This screw closes the middle joint of a prosthetic finger. The joint turns on a 4 mm barrel, which enters from the other side and has its own head.

- The barrel's end has an M2.5 × 0.45 thread, 7.5 mm deep, and stands 0.2 mm proud of the joint's outer ear.
- The ear is round, 11 mm across, with a 4 mm bore that has a small lead-in. It must be covered and kept on the barrel.
- The joint must stay free when the screw is tight.
- Sideways load on the finger: 200 N, taken as reaching the screw in full.
- It may stand out no more than 3 mm from the barrel's end, and must not catch on pockets.
- A clinic opens the joint with ordinary hand tools.
- Wet use; 500 a year.

The screw is turned from free-cutting brass, which resists wet use.

The head is 11.5 mm across, so it covers the 11 mm ear, and domed from a 0.4 mm rim to 2 mm height, so that cloth slides over it. A slot 0.8 mm wide and 1.2 mm deep takes a plain screwdriver. It leaves 0.8 mm of brass over a length of 10 mm, and this is the screw's most stressed place. The ear presses on each half of the head with 100 N, on average 2.6 mm from the slot's middle, and the neck holds each half 0.4 mm from it: 220 N mm on 1.07 mm³ is 206 MPa. Half-hard bar yields at about 310 MPa and holds this; soft bar does not, so the screw is turned from half-hard.

The underside is flat and seats on the barrel's end, not on the ear. The 0.2 mm by which the barrel stands proud remains as play, so the screw can be fully tight while the joint turns.

The shank is 6 mm long and stays clear of the thread's 7.5 mm end. A relief 1.8 mm in diameter and 1.3 mm long lets the head seat fully. It is the shank's weakest section: 200 N on 2.54 mm² is 79 MPa. The remaining 4.7 mm of thread is ample. Threadlocker keeps it from working loose.

CAD program (CadQuery, mm):

```python
"""Middle joint screw."""

import math

import cadquery as cq

PIP_HEAD_D = 11.5
HEAD_H = 2
HEAD_RIM = 0.4
HEAD_SLOT_W, HEAD_SLOT_DEPTH = 0.8, 1.2
THREAD_D = 2.5
THREAD_L = 6
THREAD_RELIEF = (1.8, 1.3)


def dome_radius(head_d):
    rise = HEAD_H - HEAD_RIM
    return (head_d**2 / 4 + rise**2) / (2 * rise)


def headed(head_d, shank):
    """A domed, slotted head on z = 0 with the given half section beneath it."""
    dome_r = dome_radius(head_d)
    half_angle = math.asin(head_d / 2 / dome_r) / 2
    dome_mid = (dome_r * math.sin(half_angle), HEAD_H - dome_r * (1 - math.cos(half_angle)))
    slot = (
        cq.Workplane("XY", origin=(0, 0, HEAD_H - HEAD_SLOT_DEPTH))
        .box(head_d + 2, HEAD_SLOT_W, HEAD_H, centered=(True, True, False))
    )
    return (
        cq.Workplane("XZ")
        .polyline([(0, HEAD_H), *shank, (head_d / 2, 0), (head_d / 2, HEAD_RIM)])
        .threePointArc(dome_mid, (0, HEAD_H))
        .close()
        .revolve(360, (0, 0), (0, 1))
        .cut(slot)
    )


head_d = PIP_HEAD_D

r, neck, relief = THREAD_D / 2, THREAD_RELIEF[0] / 2, THREAD_RELIEF[1]

result = headed(head_d, [(0, -THREAD_L), (r - 0.4, -THREAD_L), (r, 0.4 - THREAD_L), (r, -relief), (neck, -relief), (neck, 0)])
```
